The slim end of the robot's forearm needs a cover on its hull side. Use the wrist axis as origin: distances run back toward the elbow, heights along the axis from the elbow's datum.

Inside are belts and plates between heights 93 and 183. At the wrist a pulley of 36 mm radius turns. A drum of 48 mm radius, from height 108.4 to 148, is part of the wrist and swings 100° either way, so it must stay free.

The matching half closes against yours in the plane through the wrist axis. Behind, 223 mm back, the larger elbow housing begins. It has a 1.5 mm wall and is fitted after yours. Where the two meet, it reaches 49 mm to either side and spans heights 88 to 187.

Fix it to two M4 threads in a plate at height 100: one 209 mm back and 19 mm to your side, one 79 mm back and 16 mm to your side. A key reaches them from below.

It works just above wet soil.

The wrist's pulley and drum decide the shape. The cover ends in a 42 mm radius round the axis, which leaves over 4 mm inside the wall for the pulley. The drum is larger than that, so it can't be enclosed. I cut a slot for it, 0.8 mm clear all round, and the drum itself fills the slot at every angle.

From the wrist the cover widens to 49 mm at the elbow housing. It spans heights 88 to 187.

I have it printed from PA12 powder with a 1.5 mm wall: the slot, laps and screw wells come in one piece without a mould. The two wells are short, since the plate is only 12 mm from the outside.

A tongue 4 mm long enters the other half along the seam. At the back, a thinner edge reaches 6.7 mm under the elbow housing with 0.3 mm of play. That housing is fitted later, so it simply closes over this edge.

CAD program (CadQuery, mm):

```python
"""Inner neck cover. The origin lies on the elbow's axis, and the wrist's axis is at x = 375; z is the height, and this half lies at -y."""

import cadquery as cq

CLEAR = {2: 2.4, 3: 3.4, 4: 4.5, 5: 5.5, 6: 6.6, 8: 9}
FOREARM = 375
COVER_WALL = 1.5
COVER_EDGE = 3
WELL_FLOOR = 4
COVER_GAP = 0.3
TONGUE = 4
LAP = 7
ELBOW_SIDES, ELBOW_FRONT = (34, 187), 77
NECK_SIDE, NECK_HALF, NECK_JOINT = 88, 49, 152
WRIST_R = 42
CASE_R = 48
CASE_HALF = 19.8
CASE_GAP = 0.8
FORE_PLATE = 4
INNER_PLATE = 100
F608 = (8, 22, 7, 25, 1.5)
F696 = (6, 15, 5, 17, 1.2)
END_FLOAT = 0.5
NECK_COVER_SCREWS = [(166, -19), (296, -16)]
WRIST_SEAT, WRIST_COLLAR = INNER_PLATE + FORE_PLATE + END_FLOAT + F696[4], (10.5, 1)
YOKE_W = 40
YOKE_MID = WRIST_SEAT + WRIST_COLLAR[1] + F608[4] + YOKE_W / 2


def rod(d, z0, z1, at=(0, 0)):
    return cq.Workplane("XY", origin=(*at, z0)).circle(d / 2).extrude(z1 - z0)


def block(x0, x1, y0, y1, z0, z1):
    return cq.Workplane("XY", origin=(x0, y0, z0)).box(x1 - x0, y1 - y0, z1 - z0, centered=False)


def forearm_body(wall):
    """The neck's side outline drawn across the link, with soft edges; with a wall, the room inside it."""
    side = (
        cq.Workplane("XY", origin=(0, 0, NECK_SIDE + wall))
        .moveTo(ELBOW_FRONT, -NECK_HALF)
        .lineTo(NECK_JOINT + 20, -NECK_HALF)
        .lineTo(FOREARM, -WRIST_R)
        .threePointArc((FOREARM + WRIST_R, 0), (FOREARM, WRIST_R))
        .lineTo(NECK_JOINT + 20, NECK_HALF)
        .lineTo(ELBOW_FRONT, NECK_HALF)
        .close()
    )
    if wall:
        side = side.offset2D(-wall, "intersection")
    body = side.extrude(ELBOW_SIDES[1] - NECK_SIDE - 2 * wall)
    if wall < COVER_EDGE:
        body = body.faces(">Z").edges().fillet(COVER_EDGE - wall)
    return body


x0, x1 = NECK_JOINT + COVER_GAP, 2 * FOREARM
free = COVER_WALL + COVER_GAP

cover = forearm_body(0).cut(forearm_body(COVER_WALL)).intersect(block(x0, x1, -200, 0, -250, 250))

# a tongue that enters the other half, and a lap that reaches in under the next cover
room = forearm_body(2 * COVER_WALL)
for wall, along, across in (
    (1, (x0, x1), (-TONGUE, 0)),
    (free, (x0, x1), (0, TONGUE)),
    (1, (x0, x0 + TONGUE), (-200, 0)),
    (free, (x0 - LAP, x0), (-200, TONGUE)),
):
    lining = forearm_body(wall).intersect(block(*along, *across, -250, 250)).cut(room)
    cover = cover.union(lining)

# wells for M4 screws, from the cover's wall to the plate
for at in NECK_COVER_SCREWS:
    cover = (
        cover.union(rod(12, NECK_SIDE + 1, INNER_PLATE, at))
        .cut(rod(8.5, NECK_SIDE - 1, INNER_PLATE - WELL_FLOOR, at))
        .cut(rod(CLEAR[4], NECK_SIDE, INNER_PLATE, at))
    )

# the wrist's drum fills this slot at every angle
cover = cover.cut(
    rod(2 * (CASE_R + CASE_GAP), YOKE_MID - CASE_HALF - CASE_GAP, YOKE_MID + CASE_HALF + CASE_GAP, (FOREARM, 0))
)

result = cover
```
